Each long side of a micro servo's ABS case needs a blank label, to be printed later with the seller's text, which makes 400,000 a year. The face is flat, 10.6 mm high between two seams and at least 21.8 mm long between its rounded corners; the case is 12.4 mm wide and has to drop through a 12.8 mm opening with both labels on, at anything from -30 to +60 °C.

The opening sets the thickness. There is 0.2 mm to spare on each side, so a film of 0.1 mm brings the width to 12.6 mm and still passes. Self-adhesive metallised polyester is that thin and takes print.

At 20.6 by 9.4 mm a label that is perfectly centred stays 0.6 mm inside each seam and 0.6 mm short of the rounded corners, where an edge would lift. Its own corners have a 0.2 mm radius. It is die cut from the roll.

The 0.6 mm is there for the hand that puts the label on, which lands it within about 0.5 mm. A label 10.4 mm high would fill the face better, but with 0.1 mm at each seam it could lap one by 0.4 mm, and the case then couldn't be opened without cutting it. At 9.4 mm a label that lands 0.5 mm off still stays 0.1 mm inside the seam.

The part in CadQuery (millimetres):

```python
"""Label. Self-adhesive metallised film."""

import cadquery as cq

# Length and height leave 0.6 all round on the flat face, for placing by hand
LABEL_L, LABEL_H, LABEL_T, LABEL_R = 20.6, 9.4, 0.1, 0.2

result = (
    cq.Workplane("XY")
    .rect(LABEL_L, LABEL_H)
    .extrude(LABEL_T)
    .edges("|Z")
    .fillet(LABEL_R)
)
```
